A pool robot's brush roller turns at 110 rpm in a holder at each end. Between journal and holder goes a bearing; two per robot, so 120,000 a year.

From the holder's face toward the roller, going outward:
- The journal is ABS, 20 mm across at 0 and 19.8 mm at 10 mm.
- The holder has a through hole, 24.4 mm at 0 and 24.6 mm at 11 mm. A groove 4.4 mm wide runs out from the hole on one side, open at 11 mm and with its floor at 2.5 mm.
- At 11 mm the holder is screwed against a flat chassis wall. On the robot's right this wall has a 16.5 mm hole round the axle, through which the brush gear's stem passes; on the left it is closed.
- Chassis wall and holder lean 0.6° to the roller's axle.

Gear and floor forces load one bearing with up to 45 N. It runs in pool water with sand, without grease. The bearing has to stay put in the holder, both round and along the axle, and drop out when the holder is taken off.

With 45 N on a 20 x 10 mm journal the pressure is 0.22 MPa, and the surface speed is 0.12 m/s. A plain acetal ring, injection moulded, carries that wet and without grease.

The bore runs from 20.4 to 20.2 mm and follows the journal's taper, so there is 0.4 mm of play from end to end, of which the holder's lean takes 0.1 mm. On the right, sand can wash through and out by the hole in the chassis wall. On the left the wall is closed, and sand can only leave the way it came, so the chassis' designer is asked for the same 16.5 mm hole round the axle there. The ring's bore is wider than that hole, so the ring still rests on the wall round it. The mouth on the roller's side is chamfered where the journal enters.

The outside is 24 to 24.2 mm, a loose fit, so the ring comes out by hand. One lug, 4 mm wide, does all the locating. In the groove it stops rotation. It starts 2.7 mm from the roller side, just above the groove's floor, and ends flush at 11 mm, so groove and chassis wall hold the ring along the axle with 0.2 mm to spare.

All tapers open the same way, so the ring lies wholly in one mould half.

CAD program (CadQuery, mm):

```python
"""Brush bushing."""

import math
import cadquery as cq

THIN = 2.5  # wall of the small mouldings
DRAFT = 0.6
KEY_W = 4
JOURNAL_D = 20
BRUSH_BUSH_D = 24
HOLDER_X = 139
CHEEK_X = 150

depth, r, bore = CHEEK_X - HOLDER_X, BRUSH_BUSH_D / 2, JOURNAL_D / 2 + 0.2
bushing = (
    cq.Workplane("XZ")
    .polyline([(bore + 0.4, 0), (r - 0.4, 0), (r, 0.5), (r + 0.11, depth), (bore - 0.11, depth), (bore, 0.4)])
    .close()
    .revolve(360, (0, 0, 0), (0, 1, 0))
)

# lug that keys into the holder
lug_h = depth - THIN - 0.2
inset = lug_h * math.tan(math.radians(DRAFT))
lug = (
    cq.Workplane("XY", origin=(-r - 0.5, 0, depth))
    .rect(3, KEY_W)
    .workplane(offset=-lug_h)
    .rect(3 - 2 * inset, KEY_W - 2 * inset)
    .loft(ruled=True)
)

result = bushing.union(lug)
```
